Two levers in a robot's wheel suspension lie one above the other and need a link between them. Each has a shoulder screw, 9.96 mm in diameter, and the two are 66 mm apart with the robot level. The shoulders stand 8.5 mm out of the levers' faces, up to heads 16 mm across. The link pushes with up to 500 N and swings a few degrees as the robot crosses sills and steps. It is greased at assembly and then left alone. A girder stands 20 mm from the levers' faces. Make 120 a year.

The link rubs on steel at both ends, so if the whole piece is a bearing metal it needs no bushes. I make it of 8 mm phosphor bronze plate, which leaves 0.5 mm of end play under the screw heads.

The outline is a plain slot shape, 20 mm wide and 86 long, cut by laser. The two 10 mm eyes are drilled and reamed in a jig, because a laser edge is too rough to run on and their 66 mm distance sets how the levers lie.

With 500 N the pressure in an eye is 500 / (10 × 8) = 6.25 MPa, and the metal beside the eye has the same 80 mm² of section. Strength is no issue; the width gives 5 mm of wall round each eye and a face for the screw head to run against.

CAD program (OpenSCAD, mm):

```openscad
// Shackle. Turns, greased, on two shoulder screws, with 0.5 of end play.

$fn = 96;

SHACKLE_Z = [68, 134];
SHACKLE_W = 20;
SHACKLE_T = 8;
SHOULDER_SCREW = [10, 12];

SHACKLE_EYES = [for (z = SHACKLE_Z) [0, z - SHACKLE_Z[0]]];

eps = 0.01;

difference() {
    linear_extrude(SHACKLE_T)
        hull()
            for (p = SHACKLE_EYES)
                translate(p) circle(d = SHACKLE_W);

    for (p = SHACKLE_EYES)
        translate([p[0], p[1], -eps])
            cylinder(d = SHOULDER_SCREW[0], h = SHACKLE_T + 2 * eps);
}
```
